A robot that clings to glass by suction watches its vacuum with a sensor on the main board. The sensor's port must be joined to a chimney of the suction chamber when the board is screwed down, with no separate step.

Heights are from the chimney's top face, on its axis.
- Chimney: 8 mm outside, 4.4 mm bore.
- Sensor: its flat underside, 7 x 7 mm, comes to rest at 2.1 mm. A port 3 mm across reaches from there to -3.9 mm.
- Vacuum: 2.8 kPa. A small leak would make the reading too weak.
- Board and chimney may be a few tenths of a millimetre out of place, in height and sideways.
- The board's screws shouldn't have to press hard, and the solder joints must not be strained.
- Damp air.
- The board must lift off again for repair.
- 50,000 a year.

Height errors of some tenths rule out a hard joint, so I fill the gap with a ring of soft closed-cell foam. Closed cells keep air from seeping through the ring itself.

It is 3 mm thick in a gap of 2.1 mm. The 0.9 mm of squeeze still leaves plenty if the board sits a little high, and foam this soft hardly loads the solder joints.

The ring has to stay on the port while the board is lowered, and come away with it in repair. A 3 mm bore would have no grip on the 3 mm port, which points down, so the ring could drop off and leave the joint open. The bore is therefore 2.5 mm, so that the foam is stretched by 0.5 mm and grips. An outside diameter of 9.2 mm covers the chimney's 8 mm rim with 0.6 mm to spare all round, so a small sideways error doesn't uncover the rim. The sensor's 7 mm body backs the foam over at least 1.3 mm of the rim's width when centred.

A flat ring with one hole is cut from sheet on a steel-rule die, which needs no mould.

The part in CadQuery (millimetres):

```python
"""Sensor seal. Closed-cell foam, pushed on the sensor's port; the board's screws press it on the chimney."""

import cadquery as cq

TAP_SEAL_D = 9.2
TAP_SEAL_T = 3
SENSOR_PORT_D = 3
TAP_SEAL_GRIP = 0.5  # the bore is so much narrower than the port, and holds the ring on it

bore = SENSOR_PORT_D - TAP_SEAL_GRIP
outside = TAP_SEAL_D
thick = TAP_SEAL_T

ring = cq.Workplane("XY").circle(outside / 2).circle(bore / 2).extrude(thick)

result = ring
```
